Design the handrest that a person pushes on to rise from a toilet. It sits on a coated steel rail 25 mm in diameter.

Datum: the middle of the rail's axis. The axis runs straight for 175 mm forward, then bends down on a 55 mm radius into a leg 230 mm forward. Two 4.2 mm holes pass vertically through the rail, at 0 and 132 mm forward. Around each hole the underside has a flat, 12.1 mm below the axis.

The hand must find support from 40 mm behind the datum to well round the front bend, and the fingers must be able to close under the rail. The top may stand up to 35 mm above the axis.

The worst load is 1,110 N down under one hand, about 90 mm wide. Expect damp skin and household cleaners. Yearly need: 80,000.

A solid pad would sink and cool slowly, so this is an injection-moulded PP shell, open below. It is about 295 mm long and 42 mm wide, its top is 29 mm above the rail's axis, and it follows the bend down at the front.

The roof is 3 mm thick. The sides grow from 1.9 mm at the rim to about 3 mm near the roof, so the core draws straight out. A lengthwise spine and cross ribs 33 mm apart are cut to the rail's curve and carry the load. Under one hand the spine and two ribs offer about 185 mm², so 1,110 N gives 6 MPa; PP yields near 30.

Two bosses stand over the rail's holes. ST3.9 × 38 tapping screws come up through both walls of the rail and bite about 13 mm. The pilot holes stop 2.2 mm below the top, so the hand feels no screw. The skirt ends 4.5 mm above the rail's axis and leaves the underside free for the fingers.

The part in FreeCAD (millimetres):

```python
"""Armrest. A shell, open below, whose spine, ribs and two screw bosses sit on the rail.

The origin is on the rail's axis, 162 mm forward (+y) of its middle, where the pad starts to curve down.
"""

import FreeCAD as App
import Part
from FreeCAD import Vector
from math import cos, radians, sin, sqrt, tan

DEPTH = 460
RAIL_Z = 776
HOOP_D = 25
BEND_R = 55
BUTTON_Z = 199
BUTTON_INSET = 25
HOOP_H = RAIL_Z - BUTTON_Z + BUTTON_INSET
ARM_Y, ARM_L, ARM_R, ARM_WRAP = 162, 209, 72, 58
ARM_W, ARM_SKIRT, ARM_SHOULDER, ARM_TOP = 40.5, 4.5, 25, 29  # width at the rim; heights above the rail's axis
ARM_EDGE_R, ARM_END_R, ARM_NOSE_R = 8, 7, 1.2
ARM_FLARE, ARM_TUCK = 3, 6  # sides and rear lean in toward the rim only so far as their wall allows over a core that draws
SCREW_Y = (0, 132)
ARM_ROOF, ARM_RIM, RIB_T, RIB_STEP, BOSS_D = 3, 1.9, 1.9, 4, 8.6  # ribs and bosses at their roots
RIB_Y, NOSE_WALL_Y, NOSE_WALL_T = (-162, -129, -96, -63, -30, 3, 36), 73, 2.6
PILOT_D = 3.1
PILOT_TOP = 26.8
DRAFT = 0.6  # of moulded walls


def hoop_bar():
    """The bent bar, solid, about the middle of its top rail."""
    end, bend = DEPTH / 2, DEPTH / 2 - BEND_R
    mid_y, mid_z = bend + BEND_R * sin(radians(45)), BEND_R * cos(radians(45)) - BEND_R
    path = Part.Wire(
        [
            Part.LineSegment(Vector(0, -end, -HOOP_H), Vector(0, -end, -BEND_R)).toShape(),
            Part.Arc(Vector(0, -end, -BEND_R), Vector(0, -mid_y, mid_z), Vector(0, -bend, 0)).toShape(),
            Part.LineSegment(Vector(0, -bend, 0), Vector(0, bend, 0)).toShape(),
            Part.Arc(Vector(0, bend, 0), Vector(0, mid_y, mid_z), Vector(0, end, -BEND_R)).toShape(),
            Part.LineSegment(Vector(0, end, -BEND_R), Vector(0, end, -HOOP_H)).toShape(),
        ]
    )
    profile = Part.Wire(Part.makeCircle(HOOP_D / 2, Vector(0, -end, -HOOP_H), Vector(0, 0, 1)))
    return path.makePipeShell([profile], True, False)


def arm_section(rim=0, roof=0, flare=ARM_FLARE):
    """Across the pad, from the rail's axis up; set in by rim and roof for the room inside."""
    shoulder, crown = ARM_SHOULDER - roof, ARM_TOP - roof
    lean = radians(flare)
    foot, top = (ARM_W / 2 - rim + (z - ARM_SKIRT) * tan(lean) for z in (0, shoulder))
    rise = crown - shoulder
    crown_r = (top**2 + rise**2) / (2 * rise)
    crown_centre = Vector(0, 0, crown - crown_r)

    # the rounded edge touches both the leaning side and the crown
    edge_r = ARM_EDGE_R - roof
    out, up = Vector(cos(lean), 0, -sin(lean)), Vector(sin(lean), 0, cos(lean))
    reach = (Vector(foot, 0, 0) - crown_centre).dot(out) - edge_r
    edge_centre = crown_centre + out * reach + up * sqrt((crown_r - edge_r) ** 2 - reach**2)
    radial = (edge_centre - crown_centre).normalize()
    right = [
        Vector(foot, 0, 0),
        edge_centre + out * edge_r,
        edge_centre + (out + radial).normalize() * edge_r,
        edge_centre + radial * edge_r,
    ]
    left = [Vector(-p.x, 0, p.z) for p in right]
    outline = [
        Part.LineSegment(left[0], right[0]),
        Part.LineSegment(right[0], right[1]),
        Part.Arc(right[1], right[2], right[3]),
        Part.Arc(right[3], Vector(0, 0, crown), left[3]),
        Part.Arc(left[3], left[2], left[1]),
        Part.LineSegment(left[1], left[0]),
    ]
    return Part.Face(Part.Wire([curve.toShape() for curve in outline]))


def round_end(body, end, radius):
    """Fillet the edges of an end face, all but the lowest."""
    edges = sorted(end.Edges, key=lambda edge: edge.CenterOfMass.z)[1:]
    return body.makeFillet(radius, edges)


def arm_body(rim=0, roof=0, flare=ARM_FLARE, tuck=ARM_TUCK):
    """The section run along the rail and down over the bend; the room inside runs on past the nose."""
    section = arm_section(rim, roof, flare)
    straight = section.extrude(Vector(0, -ARM_L - 10, 0))
    bend = section.revolve(Vector(0, 0, -ARM_R), Vector(-1, 0, 0), ARM_WRAP + roof)
    body = straight.fuse(bend)
    body = round_end(body, max(body.Faces, key=lambda face: face.CenterOfMass.y), ARM_NOSE_R)

    rear = Part.makeBox(200, 50, 200, Vector(-100, -50, -100))
    rear.rotate(Vector(0, 0, 0), Vector(1, 0, 0), tuck)
    rear.translate(Vector(0, rim - ARM_L, ARM_SKIRT))
    body = body.cut(rear)
    return round_end(body, min(body.Faces, key=lambda face: face.CenterOfMass.y), ARM_END_R - roof)


def arm_above(level, corner_r=0):
    """All that lies above a line which follows the pad at that height and turns out round its nose."""
    x = -2 * ARM_W

    def on_bend(radius, angle):
        return Vector(x, radius * sin(radians(angle)), radius * cos(radians(angle)) - ARM_R)

    corner, far = on_bend(ARM_R + level, ARM_WRAP), on_bend(3 * ARM_R, ARM_WRAP)
    start = Vector(x, 0, level)
    lines = Part.makePolygon(
        [
            corner,
            far,
            Vector(x, far.y, 100),
            Vector(x, -2 * ARM_L, 100),
            Vector(x, -2 * ARM_L, level),
            start,
        ]
    )
    arc = Part.Arc(start, on_bend(ARM_R + level, ARM_WRAP / 2), corner).toShape()
    above = Part.Face(Part.Wire(lines.Edges + [arc])).extrude(Vector(4 * ARM_W, 0, 0))
    if corner_r:
        middle = Vector(0, corner.y, corner.z)
        edge = min(above.Edges, key=lambda e: (e.CenterOfMass - middle).Length)
        above = above.makeFillet(corner_r, [edge])
    return above


def drafted_wall(start, run, thickness):
    """A wall that hangs from the crown's height, from start along run, and thins downward."""
    across = Vector(0, 0, 1).cross(run).normalize()
    root = across * (thickness / 2)
    tip = across * (thickness / 2 - 2 * ARM_TOP * tan(radians(DRAFT)))
    below = start - Vector(0, 0, 2 * ARM_TOP)
    outline = Part.makePolygon([start - root, start + root, below + tip, below - tip, start - root])
    return Part.Face(outline).extrude(run)


bosses = [Vector(0, y - ARM_Y, 0) for y in SCREW_Y]
across_pad = Vector(2 * ARM_W, 0, 0)
cross_ribs = [drafted_wall(Vector(-ARM_W, y, ARM_TOP), across_pad, RIB_T) for y in RIB_Y]
nose_wall = drafted_wall(Vector(-ARM_W, NOSE_WALL_Y, ARM_TOP), across_pad, NOSE_WALL_T)
spine = drafted_wall(Vector(0, -ARM_L, ARM_TOP), Vector(0, ARM_L + NOSE_WALL_Y, 0), RIB_T)
posts = [
    Part.makeCone(
        BOSS_D / 2 - 2 * ARM_TOP * tan(radians(DRAFT)),
        BOSS_D / 2,
        2 * ARM_TOP,
        boss - Vector(0, 0, ARM_TOP),
    )
    for boss in bosses
]
ribs = spine.multiFuse(cross_ribs + [nose_wall] + posts).removeSplitter()
ribs = ribs.common(arm_above(ARM_SKIRT + RIB_STEP))
room = arm_body(ARM_RIM, ARM_ROOF, -2 * DRAFT, -DRAFT).cut(ribs)

pilots = [Part.makeCone(PILOT_D / 2 + 0.2, PILOT_D / 2 - 0.1, PILOT_TOP, boss) for boss in bosses]

result = arm_body().cut(room)
result = result.common(arm_above(ARM_SKIRT, ARM_EDGE_R))
result = result.cut(hoop_bar().translated(Vector(0, -ARM_Y, 0)))  # saddles
for pilot in pilots:
    result = result.cut(pilot)
result = result.removeSplitter()
Part.show(result)
```
